A spinning lidar stands on top of a driverless sweeper's mast. It needs protection from low branches and from hands that grab it. Datum: the top of the steel plate beneath it, on the lidar's axis.

- The lidar is 106 mm across at its base and reaches 187 mm up. Keep at least 12 mm clear of it.
- It looks out all round through a window 86 mm across; as little as possible may stand in its view.
- The guard is welded to the plate, which reaches 92 mm to each side.
- Height limit: 250 mm.
- Worst load: 500 N fore or aft at the top.
- Outdoors all year; 100 a year.

Every upright hides part of the view, so I use only four, two on each side, joined over the top. They are the legs of two hoops, each a single bent steel rod, 56 mm ahead of the axis and 56 mm behind it. One hoop over the axis would hide less, but it would reach only 9 mm fore and aft and the lidar's base reaches 53 mm, so a branch across the way, lower than the hoop's top, would strike the lidar first. The outer faces of the two hoops stand 65 mm out, 12 mm beyond the base.

A 94 mm length of 12 mm rod is welded between the middles of their tops, so that a branch that slides over the front hoop can't drop between them onto the lidar. It is thinner than the hoops so that it can be cut square: its ends then leave at most 2.3 mm for the weld to fill.

The hoops' rod is 18 mm thick. Even if one hoop takes the whole load, 500 N on a 213 mm lever gives 107 N m at the foot, or 53 N m for each of its legs. With a modulus of 573 mm³ that is 93 MPa, well within S235. Each leg hides about 10.5° of the view, and all four 42°.

Each hoop's legs stand 162 mm apart between centres. That leaves 19 mm on each side of the lidar's base as it goes in from ahead, and 36 mm from the base to each leg once it is in place. It also keeps the outer faces at 90 mm, just inside the plate's edge. The underside of the hoops' tops is 204 mm up, 17 mm above the lidar, and the whole guard is 222 mm high. The four bends have a centreline radius of 24 mm, so the corners stay clear of the lidar's head. They are bent at red heat: cold, the rod's outside would stretch by 9/24, or 38%, and S235 is only sure to stand 26%.

The plate's corners are cut off where the legs stand. I ask its designer to fill them out to 92 mm sideways and 70 mm fore and aft, rounded by 14 mm; that leaves 5 mm for the weld ahead of the front legs and behind the rear ones, where the load pulls.

The guard doesn't keep hands off: the openings are 144 mm wide ahead and behind and 94 mm at the sides, and those at the sides run on over the top as far as the link, so a whole hand goes in and can grab the lidar. Upright bars 5 mm thick with 20 mm gaps, and bars spaced alike across the top, would stop it, but the upright ones would hide a fifth of the view in those openings; the buyer must say which need comes first before the guard is made. The model has no such bars.

The part in build123d (millimetres):

```python
"""Guard hoop."""

from build123d import *

TURRET_TOP = 1412
MAST_TOP = 1640
GUARD_W = 180
GUARD_D = 18
GUARD_Y = 56  # the hoops stand so far ahead of the lidar's axis and behind it
GUARD_LINK_D = 12  # thinner than the hoops, so that its ends can be cut square
AHEAD = (0, 1, 0)
CUT = Mode.SUBTRACT


def bent(points, radius, section):
    """Rod or tube along a line in the XZ plane."""
    line = [Vector(x, 0, z) for x, z in points]
    with BuildLine() as path:
        FilletPolyline(*line, radius=radius)
    sweep(Plane(line[0], x_dir=AHEAD, z_dir=line[1] - line[0]) * section, path.wire())


def disc(d, bore=0):
    with BuildSketch() as sketch:
        Circle(d / 2)
        if bore:
            Circle(bore / 2, mode=CUT)
    return sketch.sketch


GUARD_X, GUARD_BEND, MAST_PLATE_T = (GUARD_W - GUARD_D) / 2, 24, 6
GUARD_H = MAST_TOP - TURRET_TOP - MAST_PLATE_T - GUARD_D / 2
GUARD_LINE = [(-GUARD_X, 0), (-GUARD_X, GUARD_H), (GUARD_X, GUARD_H), (GUARD_X, 0)]

with BuildPart() as hoop:
    bent(GUARD_LINE, GUARD_BEND, disc(GUARD_D))

with BuildPart() as guard:
    for turn in (0, 180):
        add(Rot(0, 0, turn) * Pos(0, GUARD_Y, 0) * hoop.part)
    with Locations((0, 0, GUARD_H)):
        Cylinder(GUARD_LINK_D / 2, 2 * GUARD_Y, rotation=(90, 0, 0))  # the link; it is drawn into the hoops' tops, with its welds

result = guard.part
```
